We need the fixed axle for a chain-tensioning roller inside a vehicle's hull; 240 a year. Measure everything from the inner face of the hull's 4 mm side.

- The roller is a plastic sleeve, 22 outside, 16.2 bore and 47 long. It lifts the lower run of a chain, 17 wide, whose middle may lie 16 or 38 from the face.
- An inner wall at 50.5 keeps the roller from sliding off.
- The side has an upright slot, 9 wide, with end centres 23 apart. A loose 3 mm cover plate lies over it outside.
- The mechanic must slide the axle along the slot and lock it from outside, with nothing taken off.
- In the worst case, peak torque through a worn chain, it presses with 2.0 kN at 38 from the face.

Inside it is dry, with some chain oil.

The load hangs on a cantilever that has to be locked through a slot, so I make a stud with a broad foot and a thread up its middle. An M8 bolt from outside suits the 9 mm slot and clamps the stud at any height.

The shank is 16 mm, 0.2 under the roller's bore. The foot is 26 across and 2 thick, to span the slot, and a shoulder 22 across backs it up to 6 from the face. The whole stud is 49 long: a roller of 43 fits between shoulder and tip, and 1.5 remains to the inner wall.

At the shoulder the chain's 2.0 kN act on 32 mm, which is 64 N m. The shank, less the 8 mm thread, has 377 mm³ of section modulus, so it sees 170 MPa. That is within the 240 at which 6061-T6 aluminium yields, and it turns quickly from bar. The M8 thread is 21 deep, over two and a half diameters, because aluminium threads need the length. A 1 mm chamfer at the tip leads the roller on.

The shoulder keeps the foot from bending. At the hull's face the 2.0 kN act on 38 mm, which is 76 N m. A plain rim, 5 mm proud of the shank and only 2 thick, bends before it takes much more than a third of that. The rest falls on the two slivers of shank that bear beside the slot; they have 92 mm³ of section modulus and would see some 550 MPa, against the 240. The stud would tip and work loose. With the shoulder the whole foot bears, and the chain adds only about 90 MPa. The shoulder is no wider than the roller, so it stays clear of the chain.

It takes 4 mm of the roller's room, so I ask the roller's designer to cut the roller from 47 to 43. That still carries the chain in both places, which reach from 7.5 to 46.5 from the face.

The model, in CadQuery:

```python
"""Idler stud."""

import math
import cadquery as cq

IDLER_STUD_D = 16
IDLER_FOOT_D = 26
IDLER_FOOT = 2
IDLER_SHOULDER_D = 22  # no wider than the roller, to clear the chain
IDLER_SHOULDER = 6  # from the hull's side; it keeps the foot from bending
IDLER_L = 43  # the roller
PITCH = {3: 0.5, 4: 0.7, 5: 0.8, 6: 1, 8: 1.25, 10: 1.5, 12: 1.75, 16: 2}


def tapped(d, depth):
    """Blind threads, drilled three pitches deeper."""
    r = round(d - PITCH[d] + 0.01, 1) / 2
    drilled = depth + 3 * PITCH[d]
    tip = drilled + r / math.tan(math.radians(59))
    return (
        cq.Workplane("XZ")
        .polyline([(0, 0), (d / 2, 0), (d / 2, depth), (r, depth), (r, drilled), (0, tip)])
        .close()
        .revolve(360, (0, 0), (0, 1))
    )


def make_idler_stud():
    """Is clamped to the hull's side from outside, anywhere along its slot."""
    top = IDLER_SHOULDER + IDLER_L
    return (
        cq.Workplane("XY")
        .circle(IDLER_STUD_D / 2)
        .extrude(top)
        .faces(">Z")
        .edges()
        .chamfer(1)
        .union(cq.Workplane("XY").circle(IDLER_SHOULDER_D / 2).extrude(IDLER_SHOULDER))
        .union(cq.Workplane("XY").circle(IDLER_FOOT_D / 2).extrude(IDLER_FOOT))
        .cut(tapped(8, 21))
    )


result = make_idler_stud()
```
